Two long motor pinions in a robot need support at their free ends. A ball bearing sits inside each pinion's end, and this part carries the bearing from the housing.

1. Datum: the housing's floor, on the pinion's axis.
2. The housing has a reamed 25 mm hole. At one pinion it is 14 mm deep. At the other it is open and 13 mm long, with a flat face bolted against its far end. There the part is pressed in from the far end, before that face is bolted on.
3. The bearing is a 6204: bore 20 mm, width 14 mm. It lies 2 to 16 mm above the floor and turns with the pinion at up to 3,000 rpm.
4. The motor is put into place with pinion and bearing fitted, so the bearing must slip on blind, by hand.
5. Behind the bearing the pinion is hollow for at least another 3 mm.
6. The worst tooth force is 1.8 kN, square to the axis and always from the same side for a given torque.
7. It runs in grease. 800 are needed a year.

This is a stepped pin, turned from C45 and blackened.

The shank is 25.04 mm across, 0.04 mm more than the reamed hole, so it stays pressed in. At 13 mm long it fills the open hole and doesn't stand out at the far end. But the pin enters that hole journal first, so the shank's edge at the step leads, and a sharp edge would shave the hole. That edge therefore has a 0.5 mm chamfer like the one at the shank's other end. The journal is 19.974 mm across and 17 mm long. It reaches 1 mm past the bearing, inside the pinion's hollow. A 1.5 mm chamfer at its tip finds the bearing when the motor is put in blind.

The inner ring stands still and the tooth force keeps its direction, so a sliding fit is enough there. A journal of 20.00 mm wouldn't give one: a 6204's bore may be as small as 19.99 mm, so the bearing could be 0.01 mm too tight to slip on by hand. The journal is therefore toleranced f6, 19.967 to 19.980 mm, which leaves 0.010 to 0.033 mm of play. It is drawn in the middle of that.

The force acts 9 mm above the floor: 1,800 × 9 = 16,200 N mm. On a 20 mm section that is 16,200 / 785 = 21 MPa, so the steel needs no hardening. The larger shank spreads the load in the housing and leaves a clear step between the two fits.

CAD program (FreeCAD, mm):

```python
"""Pinion pin. z = 0 is the shank's end, inside the housing; the housing's floor is at z = 13, and the journal points to +z."""

import FreeCAD as App
import Part
from FreeCAD import Vector

LEAD = 0.5  # lead-in chamfer
TIGHT = 0.02  # interference of the press fit, on the radius
SLIP = 0.013  # clearance of the bearing's sliding fit, on the radius: the middle of f6
BEARING_6204 = (20, 47, 14)
SKIRT_Z = 260
PEDESTAL_FLOOR = 273
PINION_PIN_D, PINION_PIN_SEAT = 25, PEDESTAL_FLOOR - SKIRT_Z  # the free ends of the two long pinions run on such pins
PINION_PIN = [
    (0, 0),
    (PINION_PIN_D / 2 + TIGHT, 0, LEAD),
    (PINION_PIN_D / 2 + TIGHT, PINION_PIN_SEAT, LEAD),
    (BEARING_6204[0] / 2 - SLIP, PINION_PIN_SEAT),
    (BEARING_6204[0] / 2 - SLIP, PINION_PIN_SEAT + 17, 1.5),
    (0, PINION_PIN_SEAT + 17),
]


def turned(profile):
    """The half section (r, z, chamfer) of a turned piece, to be revolved about Z."""
    corners = [Vector(p[0], 0, p[1]) for p in profile]
    points = []
    for k, p in enumerate(profile):
        here = corners[k]
        if len(p) > 2:
            back = (corners[k - 1] - here).normalize()
            onward = (corners[(k + 1) % len(corners)] - here).normalize()
            points += [here + back * p[2], here + onward * p[2]]
        else:
            points.append(here)
    return Part.Face(Part.makePolygon(points + [points[0]]))


result = turned(PINION_PIN).revolve(Vector(0, 0, 0), Vector(0, 0, 1), 360)
Part.show(result)
```
